- Inside a tubular latch, turns with one lever's spindle and draws a slider back. A second hub, back to back, serves the other lever. A lock can bar either one.
- Datum: spindle axis, middle of the door; z toward the lever, x away from the door's edge, y up.
- Spindle: 8 mm square, corner radius 1; its end rests at z 1.
- Case wall: z 6.5 to 7.5, with a 13 mm hole as bearing.
- Slider: pulling edges at x -13.9, y +7.8 and -7.8, reaching z 6; in front of them it reaches only z 2.7. It must move 12.2 mm at 45 degrees, either way.
- Lock tooth: 6 mm high, tip at x -14; reaches z 2.7 when free, 5.7 when locked. The lock's body begins at x -17.4 and spans the case's width.
- Fixed posts begin 18 mm from the axis.
- Locked torque 13.6 N m; 200,000 turns.
- 100,000 a year.

A cam, a journal and a blind square socket in one small hard part suit metal injection moulding. The steel is 42CrMo4, hardened for the slider's rubbing and the tooth's 880 N (13,600 / 15.4).

The cam is 3 mm thick, from z 3.4 to 6.4. It passes the slider's narrow part by 0.7 mm and overlaps the pulling edges by 2.6. Two horns, mirrored, make pressing and lifting alike. Each flank is one arc, set by where the slider's edge must be at rest, at half swing (7 mm) and at full swing (12.2 mm). At 17 mm radius the cam clears the posts by 1 mm and the lock's body by 0.4.

Between the horns a notch 6.3 mm high takes the tooth with 0.15 mm above and below; 2.3 mm of the tooth engages.

The journal is 12.8 mm in the 13 mm hole. The 8.15 mm square socket starts at z 1 and has a chamfered mouth. Below the chamfer its corners leave about 0.9 mm of wall.

The part in FreeCAD (millimetres):

```python
"""Hub. Along z, from the middle of the door. Each horn's flank passes through the slider's edge at rest, half way and full stroke."""

import math
import FreeCAD as App
import Part
from FreeCAD import Vector

THROW = 11
TURN = 45
DRAW = THROW + 1.2  # the slider's stroke: the bolt still comes flush after 5 degrees of play in the squares
FINE_DRAFT = 0.6
PLAY = 0.1  # a side, between cast and stamped pieces
SOCKET = 8.15
SOCKET_EDGE = 0.8
SHEET = 1
HUB_HOLE = 13
SLIDER_H = 17.6
CAM_R, CAM_T, CAM_Y, HUB_D, HUB_L, HUB_FLOOR = 17, 3, 3.4, 15, 8.5, 1
HORN_X, HORN_MID = -13.9, 7  # where the horns hold the slider at rest, and its stroke at half the swing
SHUTTLE_H = 6
TOOTH_X = -14

Z = Vector(0, 0, 1)

edge = [
    App.Rotation(Z, turn).multVec(Vector(HORN_X + stroke, SLIDER_H / 2 - SHEET, 0))
    for stroke, turn in ((0, 0), (HORN_MID, TURN / 2), (DRAW, TURN))
]
flank = Part.Arc(*edge).toShape().Curve
center = flank.Center

horns = Part.makeBox(
    CAM_R, 2 * center.y, CAM_T, Vector(-HUB_D / 4 - CAM_R, -center.y, CAM_Y)
)
flanks = [
    Part.makeCylinder(flank.Radius, CAM_T, Vector(center.x, way * center.y, CAM_Y))
    for way in (1, -1)
]
notch_w = SHUTTLE_H + 3 * PLAY
notch = Part.makeBox(
    CAM_R, notch_w, CAM_T, Vector(TOOTH_X + 3 * PLAY - CAM_R, -notch_w / 2, CAM_Y)
)
cam = (
    Part.makeCylinder(CAM_R, CAM_T, Vector(0, 0, CAM_Y))
    .common(horns)
    .cut(flanks)
    .fuse(Part.makeCylinder(HUB_D / 2, CAM_T, Vector(0, 0, CAM_Y)))
    .cut(notch)
    .removeSplitter()
)
tips = [
    e
    for e in cam.Edges
    if abs(e.tangentAt(e.FirstParameter).z) > 0.99
    and e.CenterOfMass.x < HORN_X
    and abs(e.CenterOfMass.y) > SHUTTLE_H
]
cam = cam.makeFillet(0.5, tips)

journal_r = HUB_HOLE / 2 - PLAY
draft = math.tan(math.radians(FINE_DRAFT))
lower_h = CAM_Y - PLAY / 2
upper_h = HUB_L - CAM_Y - CAM_T
journals = [
    Part.makeCone(journal_r - lower_h * draft, journal_r, lower_h, Vector(0, 0, PLAY / 2)),
    Part.makeCone(journal_r, journal_r - upper_h * draft, upper_h, Vector(0, 0, CAM_Y + CAM_T)),
]


def socket_wire(radius, z):
    """Square with round corners, about the same corner centres at any radius."""
    c = SOCKET / 2 - SOCKET_EDGE
    arcs = [
        Part.makeCircle(radius, Vector(x, y, z), Z, start, start + 90)
        for x, y, start in ((c, c, 0), (-c, c, 90), (-c, -c, 180), (c, -c, 270))
    ]
    edges = []
    for arc, following in zip(arcs, arcs[1:] + arcs[:1]):
        edges.append(arc)
        edges.append(
            Part.makeLine(
                arc.valueAt(arc.LastParameter),
                following.valueAt(following.FirstParameter),
            )
        )
    return Part.Wire(edges)


socket = Part.makeLoft(
    [
        socket_wire(SOCKET_EDGE, HUB_FLOOR),
        socket_wire(SOCKET_EDGE + HUB_L * draft, HUB_FLOOR + HUB_L),
    ],
    True,
    True,
)

hub = cam.multiFuse(journals).removeSplitter().cut(socket).removeSplitter()
mouth = [
    e
    for e in hub.Edges
    if min(v.Z for v in e.Vertexes) > HUB_L - 0.001 and e.Length < HUB_D
]
hub = hub.makeChamfer(0.4, mouth)

result = hub
Part.show(result)
```
